This upright guides one side of a sprung drive wheel in a restaurant robot. Two posts share each wheel; we need 600 a year.

Take the lower plate's top face as zero. That plate is 6 thick, with a reamed 9.00 hole for your part, open from below for an M6 screw, whose head bears on a washer 18 across and 1.6 thick. The upper plate's underside is at 160, with a 6.6 hole over the same axis. A plastic bush of 11.9 bore slides between 14 and 69 at mid travel, 10 up and 10 down, greased. A spring seat of 12 bore must be stopped with its top at 127 by a DIN 6799 clip of size 9, against 185 N upward at worst.

The bush loads the post with 8.5 N m from the wheel's offset and, at right angles to it, 6.5 N m from the motor's peak torque. Water from the floor gets there. The upper screw is tightened with the post already in place.

Water and a sliding bush ask for a smooth surface that doesn't rust. I turn the post from 303 stainless, which cuts well, and grind the running length to 11.8, for 0.1 of play in the bush.

Together the two moments make √(8.5² + 6.5²) = 10.7 N m. Even if all of it stood in the solid post beside the bush, that is 10,700 / 161 = 66 MPa, so 11.8 is ample.

The foot has a spigot of 8.97, 5.5 long. It places the post in the reamed hole and stays short of the plate's far side, so the screw pulls the shoulder down tight. Both ends are tapped M6, 16 deep. The clip's groove, 1.15 wide and 9 across at its bottom, starts at 127, far from the bush, where little bending is left. Two flats 10 apart at the top take a spanner while the upper screw is tightened.

The model, in OpenSCAD:

```openscad
// Guide post. Its spigot stands in the floor plate and its top is screwed to the middle plate; a spanner holds it by the flats.

$fn = 96;

FLOOR_Z = 38;
STEEL_T = 6;
FLOOR_TOP = FLOOR_Z + STEEL_T;
MIDDLE_Z = 204;
POST_D = 11.8;
POST_L = MIDDLE_Z - FLOOR_TOP;
POST_THREAD = 16;
POST_HOLE = 9;
POST_FIT = 0.03;
POST_SPIGOT = 5.5;
POST_AF = 10;
POST_FLATS = 12;
RETAINER_D = 9;
GROOVE_W = 1.15;
CARRIER_H = 48;
CARRIER_Z = 58;
BUSH_FLANGE = 3;
SEAT_T = 4;
SPRING_L = 58;
SPRING_Z = CARRIER_Z + CARRIER_H + BUSH_FLANGE;
RETAINER_Z = SPRING_Z + SPRING_L + SEAT_T;
eps = 0.01;

// A blind tapped hole that goes down from z = 0, with the tap drill's run-on and point.
module tapped(d, pitch, depth) {
    core = (d - pitch) / 2;
    floor_z = depth + 3 * pitch;
    rotate_extrude()
        polygon([
            [0, eps], [d / 2, eps], [d / 2, -depth], [core, -depth],
            [core, -floor_z], [0, -floor_z - 0.6 * core]
        ]);
}

module ring(outer, inner, height, z = 0) {
    translate([0, 0, z])
        linear_extrude(height)
            difference() {
                circle(d = outer);
                circle(d = inner);
            }
}

r = POST_D / 2;
spigot = (POST_HOLE - POST_FIT) / 2;
groove = RETAINER_Z - FLOOR_TOP;

module post() {
    difference() {
        rotate_extrude()
            polygon([
                [0, -POST_SPIGOT], [spigot - 0.5, -POST_SPIGOT],
                [spigot, 0.5 - POST_SPIGOT], [spigot, 0], [r, 0],
                [r, POST_L - 0.5], [r - 0.5, POST_L], [0, POST_L]
            ]);

        ring(POST_D + 1, RETAINER_D, GROOVE_W, groove);

        translate([0, 0, POST_L])
            tapped(6, 1, POST_THREAD);
        translate([0, 0, -POST_SPIGOT])
            rotate([180, 0, 0])
                tapped(6, 1, POST_THREAD);

        for (s = [1, -1])
            translate([0, s * (POST_AF / 2 + 1), POST_L - POST_FLATS / 2 + eps / 2])
                cube([POST_D, 2, POST_FLATS + eps], center = true);
    }
}

post();
```
